The spring drive of a rotary power switch is built between two plates. This is the one at the back, which also fixes the drive to a plastic case.

Origin on the shaft's axis, x right, y up:
- Shaft end 9.4 mm in diameter at (0, 0).
- Four posts with 6 mm ends at (90, -19.1), (0, 20), (-17, -43.5) and (17, -43.5).
- Screws of 3.5 mm at (-22.5, 21.5), (-30, -44), (67.5, 20) and (67.5, -44).
- An 11 mm pin passes through the plate at 30 mm radius and sweeps from 300 to 194 degrees.
- The case's recess runs from x = -61.5 to 106.5 and y = -51 to 26.5. A moving ball in it reaches x = -39.
- A spring pushes the first post away from the shaft with up to 1,000 N, half of it on this plate. The handle's stop puts up to 1,600 N on the second.
- 20,000 a year.

The spring pushes post and shaft apart. A steel plate carries that as tension between two holes and keeps it out of the plastic. The stop load decides the thickness: 1,600 N on a 6 mm post in 2.5 mm of plate is 107 MPa of bearing pressure, comfortable for S355.

The outline nearly fills the recess in height. It ends at x = -38, 1 mm short of the ball, and tapers on the right to the far post. The four screws stand wide apart to pass the handle's torque into the case.

An arc slot 11.5 mm wide lets the pin through, with 4 degrees to spare at each end. Shaft and post holes have 0.1 mm of play; the screw holes have 0.6 mm. Everything is flat and pierced, so it is stamped, then zinc plated.

CAD program (build123d, mm):

```python
"""Rear plate."""

from contextlib import contextmanager
from build123d import *

CUT = Mode.SUBTRACT
DRAFT = 0.6
FRAME_SCREW = (3.5, 9.5, 6.6, 2.9)
OVERRUN = 4  # degrees that the arc slot runs on past each end of the pin's sweep
CAM_THROW = 106
DRIVE_ANGLE = 300
PLATE_T = 2.5
SHAFT_END_D = 9.4
CAM_DROOP = 12
DRIVE_R = 30
STOP_R = 20
DRIVE_PIN_D = 11
POST_END_D = 6
ANCHOR_R = 92
FRAME_SCREWS = [(-22.5, 21.5), (-30, -44), (67.5, 20), (67.5, -44)]


def turned(point, angle):
    return tuple(Vector(point).rotate(Axis.Z, angle))[:2]


def polar(r, angle):
    return turned((r, 0), angle)


ANCHOR = polar(ANCHOR_R, -CAM_DROOP)
POSTS = [ANCHOR, (0, STOP_R), (-17, -43.5), (17, -43.5)]


@contextmanager
def layer(start, end, mode=Mode.ADD, draft=DRAFT, plane=Plane.XY):
    """Sketch at start and extrude to end, narrowing by the draft."""
    with BuildSketch(plane.offset(start), mode=Mode.PRIVATE) as sketch:
        yield sketch
    way = plane.z_dir * (end - start)
    solids = [Solid.extrude(face, way) for face in sketch.sketch.faces()]
    if draft:
        neutral = Plane(plane.offset(start).origin, z_dir=way)
        solids = [s.draft(s.faces().filter_by(plane, reverse=True), neutral, draft) for s in solids]
    add(solids, mode=mode)


def straight(start, end, mode=Mode.ADD, plane=Plane.XY):
    return layer(start, end, mode, 0, plane)


def outline(corners, mode=Mode.ADD):
    """A polygon of (x, y) or (x, y, corner radius)."""
    face = Face(Wire.make_polygon([c[:2] for c in corners]))
    for x, y, r in (c for c in corners if len(c) == 3 and c[2]):
        face = face.fillet_2d(r, [face.vertices().sort_by_distance((x, y, 0))[0]])
    add(face if face.normal_at().Z > 0 else -face, mode=mode)


def discs(d, *places, mode=Mode.ADD):
    with Locations(*(places or [(0, 0)])):
        Circle(d / 2, mode=mode)


def arc_slot(r, start, sweep, width, mode=CUT):
    SlotArc(Edge.make_circle(r, start_angle=start, end_angle=start + sweep), width, mode=mode)


with BuildPart() as plate:
    with straight(0, PLATE_T):
        outline([(x, y, 5) for x, y in ((-38, 26), (-38, -50), (74, -50), (98, -24), (98, -14), (72, 26))])
        arc_slot(DRIVE_R, DRIVE_ANGLE - CAM_THROW - OVERRUN, CAM_THROW + 2 * OVERRUN, DRIVE_PIN_D + 0.5)
        discs(SHAFT_END_D + 0.1, mode=CUT)
        discs(POST_END_D + 0.1, *POSTS, mode=CUT)
        discs(FRAME_SCREW[0] + 0.6, *FRAME_SCREWS, mode=CUT)

result = plate.part
```
